This is the body plate of a fencing puppet that has a balloon for a head. Take the hip strap's centre as datum, on the plate's middle line. The shoulder strap passes through 44.5 mm above it and 6 mm towards the back; its loop, 8.5 mm across the strap's middle, carries both arms and closes behind the plate's back edge. Both straps are 2 x 0.9 mm nylon and must swivel.

The balloon's neck, about 1.7 mm thick when stretched, is to be held about 72 mm above the datum, with its 3.6 mm knot against one face. Players change balloons with their fingers alone. A rough pull puts 30 N between shoulder and hip. The game is used indoors, and 40,000 plates are needed a year.

The shoulder loop sets the back edge. With strap 0.9 mm thick, the loop's far side has its inner face 8.05 mm from the hole's centre. I put the edge at 7 mm, which leaves about 1 mm free. Mirrored about the middle line, that makes the plate 26 mm wide.

It is laser cut from 3 mm plywood, 84.5 mm tall, with 12 mm corner radii and 3.5 mm holes in which the straps swivel. The hip hole has 1.75 mm of wood below it; 30 N over two planes of 1.75 x 3 mm is 2.9 MPa, to be proved by a pull test.

For the balloon, a V notch about 12 mm wide at the top edge leads the neck into a curved slit 1.5 mm wide. The stretched neck is pulled down to the slit's end and swells there, and the knot cannot follow it through. A second slit in the back edge can take the balloon's tail.

The model, in FreeCAD:

```python
"""Torso: x up from the hip hole's centre, y towards the back."""

import FreeCAD as App
import Part
from FreeCAD import Vector

PLY = 3
TIE_HOLE = 3.5
TIE_EDGE = 3.5  # from a tie hole's centre to the plate's end
TORSO_W, TORSO_H, TORSO_R = 26, 84.5, 12
SHOULDER = (44.5, 6)
SLIT_W = 1.5
TOP_SLIT = [(78.5, -1.5), (75.5, -2), (72.5, -1)]
NOTCH = [(76.5, -1.5), (80, -10), (83, -1.5), (82, 6)]
SIDE_SLIT = [(63, 14), (63.5, 10.5), (65, 7.5)]  # spare slit for the balloon's tail


def slot_arc(points, width):
    """Closed outline of a round-ended slot along a three-point arc."""
    start, mid, end = [Vector(x, y, -PLY) for x, y in points]
    edge = Part.Arc(start, mid, end).toShape()
    centre = edge.Curve.Center
    r = width / 2

    def shifted(p, d):
        return p + (p - centre).normalize() * d

    start_cap = start - edge.tangentAt(edge.FirstParameter) * r
    end_cap = end + edge.tangentAt(edge.LastParameter) * r
    arcs = [
        Part.Arc(shifted(start, r), shifted(mid, r), shifted(end, r)),
        Part.Arc(shifted(end, r), end_cap, shifted(end, -r)),
        Part.Arc(shifted(end, -r), shifted(mid, -r), shifted(start, -r)),
        Part.Arc(shifted(start, -r), start_cap, shifted(start, r)),
    ]
    return Part.Wire([a.toShape() for a in arcs])


torso = Part.makeBox(TORSO_H, TORSO_W, PLY, Vector(-TIE_EDGE, -TORSO_W / 2, -PLY / 2))
corners = [e for e in torso.Edges if e.BoundBox.ZLength > PLY / 2]
torso = torso.makeFillet(TORSO_R, corners)

for x, y in ((0, 0), SHOULDER):
    torso = torso.cut(Part.makeCylinder(TIE_HOLE / 2, 2 * PLY, Vector(x, y, -PLY)))

# V notch that leads the balloon's neck into the curved slit
notch = Part.makePolygon([Vector(x, y, -PLY) for x, y in NOTCH + NOTCH[:1]])
torso = torso.cut(Part.Face(notch).extrude(Vector(0, 0, 2 * PLY)))

for slit in (TOP_SLIT, SIDE_SLIT):
    outline = slot_arc(slit, SLIT_W)
    torso = torso.cut(Part.Face(outline).extrude(Vector(0, 0, 2 * PLY)))

result = torso
Part.show(result)
```
